- Clamps a wheel axle into its swinging arm and carries the foot of the suspension spring.
- Datum: centre of the axle's upper flat; y along the arm, z up, mm.
- The flat is 9 wide in y and runs right across the arm, which is 20 wide.
- The arm's top face is 2 below the flat and reaches to y ±22.
- Two M5 screws come up at y ±15 and end at z 6. Each is tightened to 6 kN.
- The spring's seat, 34 across, stands on top, no higher than z 15. Its central peg is 8.96 across and 2.5 long. The spring presses with up to 110 N.
- The block passes through a window 58 long in y.
- Indoor use; 1,000 a year.

The spring's 110 N hardly matters here; the screws' preload sizes this part. Each pulls 6 kN at 15 mm from the middle, and the axle pushes back about 2.4 mm from it, so the bending moment is 75 N·m. The hole for the spring seat leaves 11 mm of the 20 mm width just where that moment peaks.

At 12 mm thickness the stress is 285 MPa. S235 would yield, and so would S355 at 10 mm, with about 410 MPa. I therefore take 12 mm S355, cut by laser as a 20 × 44 mm block with 3 mm corners. The two M5 threads are tapped right through, and the screws hold in their first 6 mm. The 9 mm centre hole is reamed to locate the seat's peg.

The model, in CadQuery:

```python
"""Axle cap."""

import cadquery as cq

SPIGOT_HOLE = 9
CARRIER_W = 20
CARRIER_PAD = 22
CAP_T = 12
CAP_PITCH = 30

CAP_HOLES = [(0, CAP_PITCH / 2), (0, -CAP_PITCH / 2)]  # toward +y, then toward -y

cap = (
    cq.Workplane("XY")
    .box(CARRIER_W, 2 * CARRIER_PAD, CAP_T, centered=(True, True, False))
    .edges("|Z")
    .fillet(3)
)
cap = cap.cut(cq.Workplane("XY").circle(SPIGOT_HOLE / 2).extrude(CAP_T))
cap = cap.cut(cq.Workplane("XY").pushPoints(CAP_HOLES).circle(5 / 2).extrude(CAP_T))

result = cap
```
